- One half of a toy robot's hollow forearm. Depths run from the seam into this half; heights z from the elbow's axis, hand downward; mm.
- Other half: carries a screw boss at z -11.8 with a 4.1 spigot 0.6 proud of the seam. A 2 mm screw enters from this side. Its own 4 mm elbow boss enters the upper arm's eye and ends 0.1 short of the seam.
- Upper arm: an eye of radius 4.3 with a 4.2 hole takes up depth 0 to 4.2. It bends 86 degrees each way and must stop there. A rubber ring in the other half pushes it toward this one.
- Hand: a 5 mm neck with a 5 x 1.5 rubber ring, under a head 9 dia x 1.4 whose underside is at z -17.9. The hand's shoulder is at z -21.6. It turns endlessly, with friction.
- A 90 N pull on the hand. Indoors. 400,000 a year, both arms alike.

Eye and hand are laid in and trapped as the forearm shuts, so this half is a 1.5 mm ABS shell that draws straight off the seam in a two-plate tool. Behind the elbow's face it is 3.8 mm thick level with the axis and 4.6 at the face's lower edge, and at the wrist's seat 3.5, so the outside will tend to sink there, and these two spots set the cooling time.

The elbow's notch is 4.45 mm deep. Its floor rises slightly to both sides, and the upper arm's shank lands flat on it at 86 degrees. A 4 mm hollow boss stands from a face at depth 4.3 almost to the seam and carries half the pull: 45 x 2.15 / 6.0 = 16 MPa.

The wrist's neck runs in a 5.2 mm hole. Behind it a 7.5 mm seat, 2 mm high, squeezes the ring to 1.25 mm for friction, and the hand's head bears on the seat's upper edge at z -18.

The screw sits in a 4.2 mm well inside a 6.4 mm tube. A recess 0.6 mm deep takes the other half's spigot and centres the two on the screw. The halves' elbow bosses, both in the eye's hole, keep them from turning about it by more than about 1 degree.

The model, in FreeCAD:

```python
"""Forearm inner. The seam is x = 0 and the elbow's axis z = 0; this half lies at -x."""

import math
import FreeCAD as App
import Part
from FreeCAD import Vector

WALL = 1.5
DRAFT = 0.7
PLAY, RUNNING = 0.1, 0.2  # between pieces that lie still, and in a pivot
FAR = 45  # a reach that passes any wall
SHANK_D = 2.2
BOSS_D, TUBE_D, WELL_D, SEAT = 4.1, 6.4, 4.2, 1.5  # the screw's boss, the tube round its well, the well and its floor
EYE_D = 4
EYE_FACE_D = 9
RING_SEAT, RING_WIDTH, RING_DEPTH = 1.25, 2, 1  # height and width of the seat round a peg, and depth of the groove in a face
LINK_W = 8.4
LINK_T = 8.6
FOREARM = (  # z, half size along x, half size along y
    (-23, 7.9, 8.2), (-20, 9, 9.7), (-16, 9.5, 10.5), (-11, 9.5, 10.7), (-5, 9, 10), (0, 8.1, 8.3), (3.3, 7, 6), (4.8, 6, 3.6))
FOREARM_FULL, WRIST_Z, FOREARM_SCREW_Z, FOREARM_SPIGOT = 2.8, -21.5, -11.8, 0.6
WRIST_D = 5
WRIST_HEAD = (9, 1.4)
ELBOW_RANGE = (-86, 86)


def bisect(keys, key):
    """The place in the rising keys behind the last one that is not above the key."""
    low, high = 0, len(keys)
    while low < high:
        middle = (low + high) // 2
        if key < keys[middle]:
            high = middle
        else:
            low = middle + 1
    return low


def smooth(rows, count):
    """Rows at even steps on smooth curves through the given ones."""
    steps = [math.hypot(b[0] - a[0], max(abs(v - u) for u, v in zip(a[1:5], b[1:5]))) for a, b in zip(rows, rows[1:])]
    rates = [[(v - u) / h for u, v in zip(a, b)] for a, b, h in zip(rows, rows[1:], steps)]
    slopes = [rates[0], *([(p * k + q * h) / (h + k) for p, q in zip(a, b)] for a, b, h, k in zip(rates, rates[1:], steps, steps[1:])), rates[-1]]
    run, out = [0], []
    for h in steps:
        run.append(run[-1] + h)
    for i in range(count):
        along = i * run[-1] / (count - 1)
        k = min(bisect(run, along), len(steps)) - 1
        t, h = (along - run[k]) / steps[k], steps[k]
        out.append([(1 + 2 * t) * (1 - t) ** 2 * a + t * (1 - t) ** 2 * h * p + t * t * (3 - 2 * t) * b + t * t * (t - 1) * h * q
                    for a, b, p, q in zip(rows[k], rows[k + 1], slopes[k], slopes[k + 1])])
    return out


def ring(z, x0, x1, y0, y1, full, count):
    """Points round a level section, from +x."""
    turns = [math.radians(360 * k / count) for k in range(count)]
    reach = [(abs(math.cos(t)) ** full + abs(math.sin(t)) ** full) ** (-1 / full) for t in turns]
    return [Vector((x0 + x1 + (x1 - x0) * r * math.cos(t)) / 2, (y0 + y1 + (y1 - y0) * r * math.sin(t)) / 2, z) for t, r in zip(turns, reach)]


def hull(rows, inset, levels=15, around=24, fine=60):
    """A loft through level sections (z, x0, x1, y0, y1, fullness), sunk by inset square to its surface."""
    grid = [ring(*row, around) for row in smooth(rows, fine + 1)]

    def normal(i, j):
        across = grid[i][(j + 1) % around] - grid[i][j - 1]
        return across.cross(grid[min(i + 1, fine)][j] - grid[max(i - 1, 0)][j]).normalize()

    lines = [[grid[i][j] - normal(i, j) * inset for i in range(fine + 1)] for j in range(around)]
    heights = [[p.z for p in line] for line in lines]
    mean = [sum(z) / around for z in zip(*heights)]

    def between(values, keys, key):
        k = min(max(bisect(keys, key), 1), fine)
        return values[k - 1] + (values[k] - values[k - 1]) * ((key - keys[k - 1]) / (keys[k] - keys[k - 1]))

    first = between(range(fine + 1), mean, max(rows[0][0] + inset, *(h[0] for h in heights)))
    last = between(range(fine + 1), mean, min(rows[-1][0] - inset, *(h[-1] for h in heights)))
    zs = [between(mean, range(fine + 1), first + (last - first) * k / (levels - 1)) for k in range(levels)]
    wires = []
    for z in zs:
        curve = Part.BSplineCurve()
        curve.interpolate(Points=[between(line, h, z) for line, h in zip(lines, heights)], PeriodicFlag=True,
                          Parameters=[float(k) for k in range(around + 1)])
        wires.append(Part.Wire([curve.toShape()]))
    return Part.makeLoft(wires, True, False, False, 8)


def both(half):
    """A whole outline from its half at positive u."""
    return [*half, *((-u, v) for u, v in half[::-1] if u)]


def prism(near, far, start, end):
    """A flat-sided body from the outline near, at x = start, to the outline far, at x = end. Outlines are (y, z)."""
    a = [Vector(start, y, z) for y, z in near]
    b = [Vector(end, y, z) for y, z in far]
    loops = [a, b, *([a[i - 1], a[i], b[i], b[i - 1]] for i in range(len(a)))]
    return Part.Solid(Part.Shell([Part.Face(Part.makePolygon([*loop, loop[0]])) for loop in loops]))


def block(y0, y1, z0, z1, depth, angle=-DRAFT):
    """A block from the seam to x = -depth. It has its size at the seam, and grows by the draft angle; a negative angle narrows it."""
    g = depth * math.tan(math.radians(angle))
    near = [(y0, z0), (y1, z0), (y1, z1), (y0, z1)]
    far = [(y0 - g, z0 - g), (y1 + g, z0 - g), (y1 + g, z1 + g), (y0 - g, z1 + g)]
    return prism(near, far, 0, -depth)


def post(at, d, start, end, angle=DRAFT):
    """A round boss or hole along x at (y, z), d across at start."""
    length = abs(end - start)
    base, way = Vector(start, *at), Vector(math.copysign(1, end - start), 0, 0)
    if angle:
        return Part.makeCone(d / 2, d / 2 + length * math.tan(math.radians(angle)), length, base, way)
    return Part.makeCylinder(d / 2, length, base, way)


def well(at, face):
    """The screw's well and the hole for its shank, behind the face that it clamps."""
    return [post(at, WELL_D, face - SEAT, face - FAR, 0.55), post(at, SHANK_D, face + 1, face - 2 * SEAT, 0)]


def forearm_form(inset):
    body = hull([(z, -x, x, -y, y, FOREARM_FULL) for z, x, y in FOREARM], inset, 12)
    return body.common(block(-FAR, FAR, WRIST_Z + inset, FAR, 15))


def elbow_notch():
    """The fork for the link's eye. Its floor rises both ways, and is the elbow's stop."""
    stop = math.radians(ELBOW_RANGE[1])
    start, end = PLAY, -(LINK_W / 2 + 0.25)

    def outline(inset):
        reach = 15 - inset
        floor = lambda y: (y, (y * math.cos(stop) - LINK_T / 2 + inset) / math.sin(stop))
        return both([floor(0), floor(reach), (reach, reach)])

    notch = prism(outline(0), outline((start - end) * math.tan(math.radians(DRAFT))), start, end)
    return notch.fuse(post((0, 0), LINK_T + 0.6, start, end, -DRAFT)).removeSplitter()


WRIST_SEAT = WRIST_Z + WALL + RING_WIDTH  # the face that the hand's head bears on
ELBOW_FACE = (LINK_W + RUNNING) / 2


def wrist_hole():
    """The journal, and behind it the seat of the friction ring."""
    return [Part.makeCylinder((WRIST_D + RUNNING) / 2, WRIST_SEAT - WRIST_Z + 2, Vector(0, 0, WRIST_Z - 1)),
            Part.makeCylinder(WRIST_D / 2 + RING_SEAT, RING_WIDTH + 1, Vector(0, 0, WRIST_SEAT - RING_WIDTH))]


def forearm_half(boss):
    half = forearm_form(0).cut(forearm_form(WALL))
    inside = forearm_form(WALL / 2)
    floor = block(-20, 20, -LINK_T / 2 - WALL, 1 - LINK_T / 2, 12, DRAFT)
    seat = block(-WRIST_HEAD[0] / 2 - 0.6, WRIST_HEAD[0] / 2 + 0.6, WRIST_Z + 1, WRIST_SEAT, 12, DRAFT)
    half = half.fuse([inside.common(tool) for tool in (floor, seat, boss)]).removeSplitter()
    for tool in [elbow_notch(), *wrist_hole()]:
        half = half.cut(tool)
    half = half.fuse(inside.common(post((0, 0), EYE_FACE_D, -ELBOW_FACE, -10))).removeSplitter()
    half = half.fuse(post((0, 0), EYE_D, -(ELBOW_FACE + RING_DEPTH + 0.3), -PLAY, 0)).removeSplitter()
    return half.cut(post((0, 0), EYE_D - 2.2, 0, -6, -DRAFT))


def make_forearm_inner():
    at = (0, FOREARM_SCREW_Z)
    inner = forearm_half(post(at, TUBE_D, 0, -12))
    for tool in [post(at, BOSS_D + 0.1, 1, -FOREARM_SPIGOT, 0), *well(at, -FOREARM_SPIGOT)]:
        inner = inner.cut(tool)
    return inner.removeSplitter()


result = make_forearm_inner()
Part.show(result)
```
